A gearmotor with an overhung wheel hangs under the thin floor of a cart's chassis. We need the piece inside the box that carries its load into the side wall.

Take the inner face of the side wall as x = 0, negative inward, the axle's plane as y = 0, and the floor's top as z = 0. Four M6 screws come from above, at x = -24.5 and -53.5, y = ±26. The motor's pad lies under the 1.5 mm floor from x = -62.5 to -10.5. The wheel's middle is at x = +43.5 and pushes up with 700 N on a level floor, and up to twice that over a bump. The floor bends up into the wall with a 3 mm outside radius. A vertical web will be welded on top along y = 0, and a cable grommet begins at x = -66.

It is a dry interior. 600 a year.

The wheel's force acts 54 mm outside the pad's outer edge, so the moment there is 700 x 54 = 37.8 N m. A flat 3 mm plate 88 mm wide has a section modulus of 132 mm³ and would reach 286 MPa, above the 235 MPa yield of S235. The piece needs height.

I bend it from 3 mm S235 into a channel: a seat 88 mm wide with a gusset up each side. The gussets are 72 mm high at the wall. Even over the 62 mm left above the corner notch, the pair holds the stress to about 10 MPa, or 20 MPa over a bump.

Inward they slope down to 20 mm, because the moment fades there and a hexagon key needs access. The seat stops at x = -62.5, short of the grommet. The notch, 2 mm deep, clears the floor's bend. The four holes are 6.6 mm. Laser and press brake make it in one piece, without a weld between seat and gussets.

The part in CadQuery (millimetres):

```python
"""Motor bracket. A seat on the floor with two gussets to the side wall, which lies on x = 0."""

import cadquery as cq

SIDES = (-1, 1)
CLEAR = {3: 3.4, 4: 4.5, 5: 5.5, 6: 6.6, 8: 9}  # ISO 273 clearance holes
SHEET = 1.5
BRACKET_T = 3
BOX_W = 360
INNER_X = BOX_W / 2 - SHEET
PAD_FROM = 116
MOTOR_BOLTS = [(x, s * 26) for x in (125, 154) for s in SIDES]
MOTOR_BRACKET_W = 88
GUSSET_H = 72

half, inner, bend = MOTOR_BRACKET_W / 2, PAD_FROM - INNER_X, 2 * BRACKET_T

channel = (
    cq.Workplane("XY", origin=(inner, 0, 0))
    .box(-inner, MOTOR_BRACKET_W, GUSSET_H, centered=(False, True, False))
    .edges("|X and <Z")
    .fillet(bend)
)
inside = (
    cq.Workplane("XY", origin=(inner, 0, BRACKET_T))
    .box(-inner, MOTOR_BRACKET_W - 2 * BRACKET_T, GUSSET_H, centered=(False, True, False))
    .edges("|X and <Z")
    .fillet(BRACKET_T)
)
trims = (
    cq.Workplane("XZ")
    .polyline([(inner, 20), (-14, GUSSET_H), (inner, GUSSET_H)])
    .close()
    .polyline([(-2, 0), (0, 0), (0, bend + 4), (-2, bend + 2)])  # clears the bend from the floor into the wall
    .close()
    .extrude(half, both=True)
)
holes = (
    cq.Workplane("XY")
    .pushPoints([(x - INNER_X, y) for x, y in MOTOR_BOLTS])
    .circle(CLEAR[6] / 2)
    .extrude(BRACKET_T)
)

result = channel.cut(inside).cut(trims).cut(holes)
```
